Each stroke of an electronic pipette starts when the index finger presses a button 1.2 mm inward, with 2 to 4 N, onto a dome switch. Measured outward from the switch's body, which is 5.2 mm square, its stem reaches 0.3 mm and gives way by 0.3 mm; a return spring, 4.6 mm outside and 3.9 mm inside, stands on the body and is 7.5 mm long at rest; and the housing has stop shoulders 5 mm high at 2.5 mm, to the left and right of an opening that measures 7.1 × 8.6 mm with 3 mm corners at the front, where the surface lies at 7.2 mm. Behind the shoulders the housing is 13 mm wide inside; the button is wiped with 70% ethanol, and the yearly number is 20,000.

Spring and switch lie on one line, so the button is hollow: a bore of 5 mm takes the spring, and a pusher 3 mm thick at its root stands inside the coils. The finger then presses straight along the spring.

The pusher ends 1.2 mm from the switch's body. It moves 0.9 mm before it meets the stem, and the last 0.3 mm works the dome. So a resting finger does not start a stroke at once.

Two ears make the button 10 mm wide at its inner end and hold it behind the shoulders. They are 1.2 mm thick, which leaves 0.1 mm above the switch's body at full travel.

The body is 7 × 8.5 mm at the ears and 6.85 × 8.35 mm at the face, which is draft for the tool and about 0.1 mm of play a side. At its middle the face stands 1.7 mm proud, with its edge rounded by 1.6 mm. ABS is injection moulded; the load is only 4 N.

The model, in CadQuery:

```python
"""Trigger. z runs outward from the outer faces of its two ears, which rest on the shoulders 2.5 mm from the switch's body.

POST_FACE, TRIGGER_SEAT and TRIGGER_FACE are measured from the pipette's axis. The spring stands round the pusher.
"""

import cadquery as cq

POST_FACE = 25.3
TRIGGER_TRAVEL = 1.2
TRIGGER_SIZE, TRIGGER_SEAT, TRIGGER_FACE, TRIGGER_SPRING_L = (7, 8.5), 29, 35.4, 7.5
SWITCH_H = 1.2
PUSHER_D = 3


def turned(*profile):
    return cq.Workplane("XZ").polyline(profile).close().revolve(360, (0, 0, 0), (0, 1, 0))


def rounded(width, height, radius):
    return cq.Sketch().rect(width, height).vertices().fillet(radius)


floor = POST_FACE + SWITCH_H - TRIGGER_SEAT
seat, end = floor + TRIGGER_SPRING_L, floor + TRIGGER_TRAVEL

base = rounded(*TRIGGER_SIZE, 3)
face = rounded(TRIGGER_SIZE[0] - 0.15, TRIGGER_SIZE[1] - 0.15, 3 - 0.075)
ears = rounded(TRIGGER_SIZE[0] + 3, 4, 0.8)

trigger = (
    cq.Workplane("XY")
    .placeSketch(base, face.moved(cq.Location((0, 0, TRIGGER_FACE - TRIGGER_SEAT))))
    .loft(ruled=True)
    .faces(">Z")
    .edges()
    .fillet(1.6)
)
trigger = (
    trigger
    .union(cq.Workplane("XY").placeSketch(base).extrude(-1.2))
    .union(cq.Workplane("XY").placeSketch(ears).extrude(-1.2))
    .cut(turned((0, -1.2), (2.55, -1.2), (2.5, seat), (0, seat)))
    .union(turned((0, end), (PUSHER_D / 2 - 0.1, end), (PUSHER_D / 2, seat), (0, seat)))
)

result = trigger
```
